Cooling air from a fan must be kept on the fins of a small two-stroke whose cylinder points down. Datum: where the cylinder's axis meets the crank's; x along the crank, away from the fan; z up.
- The air arrives from a plastic shroud that ends at x = -38 below z = -22; above that, its wall on the intake side, at y = -45 to -43, runs on to x = 31. The two must not touch.
- Fins: x ±27, y ±35, down to z = -78, narrower at the bottom.
- Port faces at y = ±42, both with a 16 mm port at x = 0, z = -43.
- Intake side (-y): M4 screws at x = ±16.5, z = -49, and a 2.5 mm pulse hole at x = -12, z = -35.5.
- Exhaust side: M5 at x = ±14, z = -43.
- Carburettor and muffler flanges clamp on these faces.
- The spark plug's 16 mm hexagon lies on the cylinder's axis, from z = -80 to -86, and is reached from below; the bottom may reach z = -90.
- The fins may come near 200 °C.

Near 200 °C rules out ordinary plastics, so I use sheet metal: 5052-H32, 1 mm thick, which bends well and barely adds to the stack at the ports.

The shape is a trough, open at the top and at both ends. Its inner faces are 84 mm apart, the same as the port faces, so the carburettor and muffler screws clamp it and it needs no fixings of its own. Below z = -62 the sides lean in by 20° to follow the narrowing fins, and the floor lies at z = -86. That takes four bends, all with a 6 mm inner radius.

It runs from x = -36, 2 mm clear of the shroud, to x = 31, past the last of the fins. Its sides stop at z = -24, 2 mm below the shroud's wall on the intake side. The port, pulse and screw holes are cut flat with the outline. A 24 mm hole in the floor leaves nearly 3 mm round the corners of the plug's hexagon.

CAD program (CadQuery, mm):

```python
"""Cylinder duct. The shroud's hot part, clamped on both port faces."""

import math
import cadquery as cq

CLEAR = {2.5: 2.9, 3: 3.4, 4: 4.5, 5: 5.5}
PORT_Y, PORT_Z, PORT_D = 42, -43, 16
DUCT_T, DUCT_LEFT, DUCT_TOP, DUCT_BEND_R, DUCT_SLANT = 1, -36, -24, 6, 20  # sheet metal, where the shroud comes near the cylinder
CARB_SCREWS = [(-16.5, -49), (16.5, -49)]
PULSE, PULSE_D = (-12, -35.5), 2.5  # crankcase pulses work the carburettor's pump
MUFFLER_SCREWS = [(-14, PORT_Z), (14, PORT_Z)]
SHROUD_RIGHT = 31
SHROUD_LOW = -86
SHROUD_KNEE = -62
PLUG_WAY_D = 24

DUCT_SIDE = PORT_Y + DUCT_T
DUCT_SOLE = DUCT_SIDE - (SHROUD_KNEE - SHROUD_LOW) * math.tan(math.radians(DUCT_SLANT))
INTAKE_HOLES = [((0, PORT_Z), PORT_D), (PULSE, PULSE_D), *[(place, CLEAR[4]) for place in CARB_SCREWS]]  # in the engine's x and z
EXHAUST_HOLES = [((0, PORT_Z), PORT_D), *[(place, CLEAR[5]) for place in MUFFLER_SCREWS]]


def duct_block(inset):
    side, knee = DUCT_SIDE - inset, SHROUD_KNEE + inset * math.tan(math.radians(DUCT_SLANT / 2))
    sole = DUCT_SOLE - inset * math.tan(math.radians(45 - DUCT_SLANT / 2))
    return (
        cq.Workplane("YZ", origin=(DUCT_LEFT, 0, 0))
        .polyline([(-side, DUCT_TOP), (-side, knee), (-sole, SHROUD_LOW + inset), (sole, SHROUD_LOW + inset), (side, knee), (side, DUCT_TOP)])
        .close()
        .extrude(SHROUD_RIGHT - DUCT_LEFT)
        .edges("|X and (not >Z)")
        .fillet(DUCT_BEND_R + DUCT_T - inset)
    )


duct = duct_block(0).cut(duct_block(DUCT_T))
duct = duct.cut(cq.Workplane("XY", origin=(0, 0, SHROUD_LOW)).circle(PLUG_WAY_D / 2).extrude(DUCT_T))
for side, openings in ((-1, INTAKE_HOLES), (1, EXHAUST_HOLES)):
    for (x, z), d in openings:
        duct = duct.cut(cq.Workplane("XZ", origin=(x, side * PORT_Y, z)).circle(d / 2).extrude(-side * DUCT_T))

result = duct
```
